Two of these carry 30 kg pallets on a lift; 40 a year. Datum: middle of the underside; x lengthwise, y across, z up.

- End faces at x = ±448. Drive head at the minus end: M6 screws at y = ±7, z = 50; 4 mm dowels at (0, 50) and (18, 74). Idler head at the other: M4 at y = ±17.5, z = 55.
- A 25 × 2 mm belt runs at z = 83 to 85 on a plastic strip, 30 mm wide, which one M3 screw holds at x = 0, y = 0 and which must be free to grow from there, and returns at z = 15 to 17.
- Rollers, 30 × 26 mm wide, reach 6 mm into the drive end (axis z = 0) and 8 mm into the idler end (axes z = 32 and 68).
- Supports below at x = -363 and 327, M8, with a 5 mm dowel at x = -363, y = -15.
- Accessories on both sides at z = 43, anywhere along x.
- A guide rail on top, z = 80, y = 18 or -18, with M3 screws at x = -393, -188, 17, 222 and 427.

Nearly everything this beam does runs its full length, so I put it into one extruded section of 6063, 45 × 80 mm, sawn to 896.

Three slots, one below and one in each side, take M5 and M8 nuts, so accessories can sit anywhere along it. A dovetail on top holds the plastic strip but lets it slide both ways from its one screw in the middle. The belt returns through a closed channel. Round ports in the section give the end screws their core holes.

Stiffness is ample. Half a pallet, 147 N, in the middle of the 690 mm between supports bends it by about 0.02 mm, even with a third of a solid bar's stiffness.

Milling follows only where needed. Both ends get 28 mm wide notches, 15 mm deep, for the rollers. The drive end is milled square and reamed for its dowels, as that sets the pulley's axis. The guide's M3 holes are drilled on both sides, so one beam serves as left or right track.

CAD program (CadQuery, mm):

```python
"""Beam."""

import cadquery as cq

SIDES = (1, -1)
PITCH = {3: 0.5, 4: 0.7, 6: 1}
slot_mouth, slot_lip, slot_w, slot_depth = 8.2, 3, 14.4, 11  # profile slot 8
beam_x = -430
beam_l = 896
beam_w = 45
beam_h = 80
beam_slot_z = 43
arm_x = 345
beam_port_y, beam_port_z, idler_port_y, idler_port_z = 7, 50, 17.5, 55
track_dowel_y = -15
belt_z = 83
guide_l = 930
guide_w = 9
guide_x = beam_x + guide_l / 2
guide_y = (beam_w - guide_w) / 2
beam_dowel_d, beam_dowel_l, beam_dowel_sink = 4, 16, 4.6
beam_dowels = [(0, beam_port_z), (guide_y, 74)]  # set each head upright on its beam's milled end, so that both pulleys turn on one axis
guide_screw_xs = [205 * k for k in range(-2, 3)]
cavity_w = 28
notch_l, notch_r, notch_z = 15, 8.5, 25  # the rollers reach into the beam's ends

beam_mid = beam_x + beam_l / 2
wear_z = beam_h - 3
wear_floor = 4


def tap_drill(size):
    return round(size - PITCH[size] + 0.01, 1)


def both_halves(corners):
    """A symmetric outline from its right half."""
    return [*corners, *[(-u, v) for u, v in reversed(corners)]]


def left_end():
    return cq.Workplane("YZ", origin=(-beam_l / 2, 0, 0))


def right_end():
    return cq.Workplane("YZ", origin=(beam_l / 2, 0, 0))


def channel(corners):
    """A symmetric void along the whole beam."""
    return left_end().polyline(both_halves(corners)).close().extrude(beam_l)


# profile
piece = (
    cq.Workplane("XY")
    .box(beam_l, beam_w, beam_h, centered=(True, True, False))
    .edges("|X")
    .fillet(1.5)
)

# profile slots, one below and one in each side
t_slot = channel([(slot_mouth / 2, 0), (slot_mouth / 2, slot_lip), (slot_w / 2, slot_lip), (slot_w / 2, slot_depth)])
piece = piece.cut(t_slot)
for s in SIDES:
    piece = piece.cut(
        t_slot.rotate((0, 0, 0), (1, 0, 0), 90 * s).translate((0, s * beam_w / 2, beam_slot_z))
    )
piece = piece.cut(
    left_end().pushPoints([(s * beam_w / 2, 8) for s in SIDES]).rect(1, 1.5).extrude(beam_l)
)

# voids
dovetail = [(15, wear_z), (13, beam_h), (13, belt_z)]
belt_way = [(9.5, 13), (9.5, 2.5), (20, 2.5), (20, 33.5), (9, 33.5), (9, 44.5)]
upper_void = [(13, 55.5), (13, 59), (20, 59), (20, 69), (13, 69), (13, wear_z - wear_floor)]
for corners in (dovetail, belt_way, upper_void):
    piece = piece.cut(channel(corners))

# screw ports, tapped at one end each
head_ports = [(s * beam_port_y, beam_port_z) for s in SIDES]
idler_ports = [(s * idler_port_y, idler_port_z) for s in SIDES]
piece = (
    piece
    .cut(left_end().pushPoints(head_ports).circle(tap_drill(6) / 2).extrude(beam_l))
    .cut(left_end().pushPoints(idler_ports).circle(tap_drill(4) / 2).extrude(beam_l))
    .cut(left_end().pushPoints(head_ports).circle(6 / 2).extrude(16))
    .cut(right_end().pushPoints(idler_ports).circle(4 / 2).extrude(-12))
)

# end notches
for end, z0, z1 in ((-beam_l / 2, 0, notch_z), (beam_l / 2, notch_z, beam_h)):
    notch = (
        cq.Workplane("XY", origin=(end, 0, z0))
        .rect(2 * notch_l, cavity_w)
        .extrude(z1 - z0)
        .edges("|Z")
        .fillet(notch_r)
    )
    piece = piece.cut(notch)

# head dowels
dowel_d = beam_dowel_d + 0.03
piece = piece.cut(
    left_end().pushPoints(beam_dowels).circle(dowel_d / 2).extrude(beam_dowel_l / 2 + 2)
)
for y, z in beam_dowels:
    lead_in = cq.Solid.makeCone(
        beam_dowel_sink / 2,
        dowel_d / 2 - 0.2,
        (beam_dowel_sink - dowel_d) / 2 + 0.2,
        pnt=cq.Vector(-beam_l / 2, y, z),
        dir=cq.Vector(1, 0, 0),
    )
    piece = piece.cut(cq.Workplane(obj=lead_in))

# track dowel
piece = piece.cut(
    cq.Workplane("XY", origin=(-arm_x - beam_mid, track_dowel_y, 0)).circle(5.05 / 2).extrude(2.5)
)

# guide screws
guide_screws = [(guide_x - beam_mid + x, s * guide_y) for s in SIDES for x in guide_screw_xs]
top = cq.Workplane("XY", origin=(0, 0, beam_h))
piece = (
    piece
    .cut(top.pushPoints(guide_screws).circle(3 / 2).extrude(-7))
    .cut(top.pushPoints(guide_screws).circle(tap_drill(3) / 2).extrude(-(7 + 3 * PITCH[3])))
)

# wear strip screw
piece = piece.cut(
    cq.Workplane("XY", origin=(0, 0, wear_z)).circle(3 / 2).extrude(-wear_floor)
)

result = piece
```
